- Covers the rolled-over end of the pivot rivet on the visible side of a guitar capo, so that hands and sleeves do not catch on it.
- Sits on a flat hub 22 mm across with rounded edges, cut back to 7.4 mm from the centre on its lower side.
- From that flat, a spigot 13 mm in diameter stands 1 mm high, with 3° of draft. The rivet's end, 6.6 mm across, stands another 0.7 mm above it.
- Carries no load, but is handled daily with sweaty fingers.
- Stays on for good; the hub offers no thread or groove.
- Should look like one piece with the black-painted metal levers.
- May stand up to 4 mm above the hub.
- 200,000 a year, at very low cost.

With no load to carry, the cap only has to clear the rivet and look right. It is a hollow disc, 16 mm across and 2.7 mm high, so it also covers the hub's cut-back edge below.

The rivet's end reaches 1.7 mm above the hub. The inside is 1.9 mm deep, so it clears by 0.2 mm under a 0.8 mm top. The bore is 13.2 mm at its mouth and drafted 3° like the spigot, which leaves an even 0.1 mm for glue and centres the cap.

I die cast it in zinc, which fills the thin top and takes the same black paint as the levers. The parting is at the rim against the hub, where it does not show. A 0.7 mm radius rounds the outer edge for the fingers.

CAD program (CadQuery, mm):

```python
"""Pivot cap."""

from math import radians, tan
import cadquery as cq

ROOT_R = 0.5
DRAFT, SHORT_DRAFT = 1.5, 3  # in the deep and the shallow half of each die
SPIGOT_D = 13
CAP_D, CAP_T, CAP_EDGE_R = 16, 2.7, 0.7
CAP_WALL, GLUE_GAP = 0.8, 0.1


def rise(length, angle=DRAFT):
    return length * tan(radians(angle))


r, bore, depth = CAP_D / 2, SPIGOT_D / 2 + GLUE_GAP, CAP_T - CAP_WALL
cap = (
    cq.Workplane("XZ")
    .polyline([(0, depth), (bore - rise(depth, SHORT_DRAFT), depth), (bore, 0), (r, 0),
               (r - rise(CAP_T), CAP_T), (0, CAP_T)])
    .close()
    .revolve(360, (0, 0), (0, 1))
)
cap = cap.edges("%CIRCLE").edges(">>Z[-2]").fillet(ROOT_R)
cap = cap.faces(">Z").edges().fillet(CAP_EDGE_R)

result = cap
```
